A meter's blade, 19 wide and 2.4 thick, pushes into this contact from the front and must be held with at least 20 N, yet go in with no more than 62 N. It carries 125 A continuously and 10 kA in a fault, and runs hot. Contacts are greased at the works.

Datum: the fixing screw's axis and the terminal's flat top. The screw is M5, from below. The terminal has 2.9 holes, 7.7 from the axis, on the line of the blade's width. Inside the contact, on its floor, lie a steel nut plate 8.7 wide and 1.5 thick and, on that, a steel U spring. The spring's arms press inward with about 32 N each, 16 above the terminal and 4.2 apart. Make 400,000 a year.

Heat rules out soft copper, so this is hard CuCr1Zr strip, 1.2 thick and 20 wide, blanked and folded on a multi-slide, then tinned. Two legs give 48 mm², or 2.6 A/mm² at 125 A.

The strip forms a U, 12.6 wide and 26 high, whose ends fold over and down inside as two leaves. The blade meets rounded folds and a 6 degree lead-in, then flat contacts 5 long. The tips turn out, so no cut edge scrapes it. At rest the contacts are 1.8 apart, and a blade spreads each leaf by 0.3. With the spring I estimate 85 N a leaf, or 29 N of grip at a friction of 0.17; to be tested.

Current runs up the legs and down the leaves, so in a fault they repel and the leaves press harder. Two half-sheared pegs in the floor stop the jaw turning on its terminal.

The part in build123d (millimetres):

```python
"""Jaw. Its greased contacts stand 1.8 apart at rest; an ANSI C12.7 blade, 19 x 2.4, spreads them, and each lies flat on it with 85 N."""

from build123d import *

T = 1.5
PEG_D = 2.6
PEG_H = 0.7
PEG_R = 7.7
JAW_T, JAW_R, JAW_W, JAW_L, JAW_H = 1.2, 1.2, 12.6, 20, 26
LEAD_IN, LEAD_IN_ANGLE, CONTACT, FLARE, FLARE_ANGLE = 5.8, 6, 5, 1.3, 10  # each leaf: lead-in, flat contact, turned-out tip
JAW_RUN = [(JAW_W / 2 - JAW_T - 1, 90, 1), (JAW_H - 2 * JAW_T - JAW_R - 1, 180 - LEAD_IN_ANGLE, JAW_R),
           (LEAD_IN, LEAD_IN_ANGLE, JAW_R), (CONTACT, FLARE_ANGLE, JAW_R), (FLARE, 0, 0)]
JAW_HOLE = 5.2
UP = (Align.CENTER, Align.CENTER, Align.MIN)
CUT = Mode.SUBTRACT


def strip(run, t, start=0):
    """Section of a bent strip whose underside leaves (start, 0) along x; run: (straight, angle, inside radius)."""
    with BuildSketch() as section:
        with BuildLine():
            ends = []
            for side in (0, t):
                at, way = Vector(start, side), Vector(1, 0)
                for straight, angle, r in run:
                    if straight:
                        at = Line(at, at + way * straight) @ 1
                    if angle:
                        arc = JernArc(at, way, r + (t - side if angle > 0 else side), angle)
                        at, way = arc @ 1, arc % 1
                ends.append(at)
            Line(*ends)
            Line((start, 0), (start, t))
        make_face()
    return section.sketch


def peg(face, t=T):
    """Half-sheared peg in the sheet under face."""
    with Locations(face):
        Cylinder(PEG_D / 2, PEG_H, align=UP)
    with Locations(face * Pos(0, 0, -t)):
        Cylinder(PEG_D / 2, PEG_H, align=UP, mode=CUT)


with BuildPart() as jaw:
    with BuildSketch(Plane.XZ):
        add(strip(JAW_RUN, JAW_T))
        mirror(about=Plane.YZ)
    extrude(amount=JAW_L / 2, both=True)
    Cylinder(JAW_HOLE / 2, JAW_T, align=UP, mode=CUT)
    for y in (-PEG_R, PEG_R):  # they key it to the lug
        peg(Pos(0, y) * Rot(180, 0, 0), JAW_T)

result = jaw.part
```
